Under the steel top of a zinc melting furnace, 30 a year, an insulating layer has to shield the steel from heaters at up to 870 °C that lie 65 mm below that steel. From the furnace's vertical centre line, the casing's inner faces are 297 mm to each side, 277 mm ahead and 273.6 mm behind, its front corners have an inner radius of 3 mm, and 50 mm thick wall linings stand along all four sides and end 50 mm below the steel top. A cast-iron pot hangs through a 414 × 434 mm opening in that top and must not be touched: just under the steel it measures 392 × 412 mm when cold, it tapers inward by 2° further down, and at 420 °C it grows about 0.9 mm on each side.

This layer must come close to the pot without touching it. It is one ceramic fibre board, 593.9 × 550.6 × 50 mm, which fills the height between wall linings and steel top. In one piece it has no joints over the heaters.

The pot's opening is 398 × 418 mm. That leaves nearly 3 mm on each side when cold and about 2 mm when the pot is hot. The board also reaches 8 mm further in than the steel's own opening, so the heaters don't shine on the steel's edge. The opening's corners have a radius of 58 mm, to follow the pot's.

At the sides the board is 98 mm wide: 50 mm rests on the wall lining, and 48 mm reaches in over the heaters. The outer corners are rounded to 6 mm and clear the casing's bends.

Outline and opening are routed from flat board. I estimate that the steel top will reach about 110 °C; this is to be measured.

The part in build123d (millimetres):

```python
"""Top lining."""

from build123d import *

CUT = Mode.SUBTRACT
RIGHT = (1, 0, 0)
BACK = (0, 1, 0)
UP = (0, 0, 1)
GA11 = 3.04
PL6 = 6.35
FURNACE_X = 300
FURNACE_Y = 280
LINING = 50
POT_X = 180
POT_Y = 190
POT_CORNER = 40
POT_WALL = 18


def outline(corners):
    """A face through corners (u, v) or (u, v, radius)."""
    with BuildSketch() as face:
        Polygon(*[c[:2] for c in corners], align=None)
        for u, v, radius in (c for c in corners if len(c) == 3):
            fillet(face.vertices().sort_by_distance((u, v, 0))[0], radius)
    return face.sketch


def rect(u0, u1, v0, v1, radius=0):
    return [(u, v, radius) if radius else (u, v) for u, v in ((u0, v0), (u1, v0), (u1, v1), (u0, v1))]


def prism(axis, section, start, end, mode=Mode.ADD):
    """A section in (y, z), (x, z) or (x, y), extruded along the axis x, y or z."""
    plane, way = {"x": (Plane.YZ, RIGHT), "y": (Plane.XZ, BACK), "z": (Plane.XY, UP)}[axis]
    extrude(Pos(Vector(way) * start) * (plane * outline(section)), amount=end - start, dir=way, mode=mode)


def pot_opening(gap, radius):
    x, y = POT_X + POT_WALL + gap, POT_Y + POT_WALL + gap
    return rect(-x, x, -y, y, radius)


LINED_X = FURNACE_X - GA11
LINED_Y = (GA11 - FURNACE_Y, FURNACE_Y - PL6)


def make_floor_lining():
    with BuildPart() as board:
        prism("z", rect(-LINED_X, LINED_X, *LINED_Y, 6), 0, LINING)
    return board.part


with BuildPart() as board:
    add(make_floor_lining())
    prism("z", pot_opening(1, POT_CORNER + POT_WALL), 0, LINING, CUT)

result = board.part
```
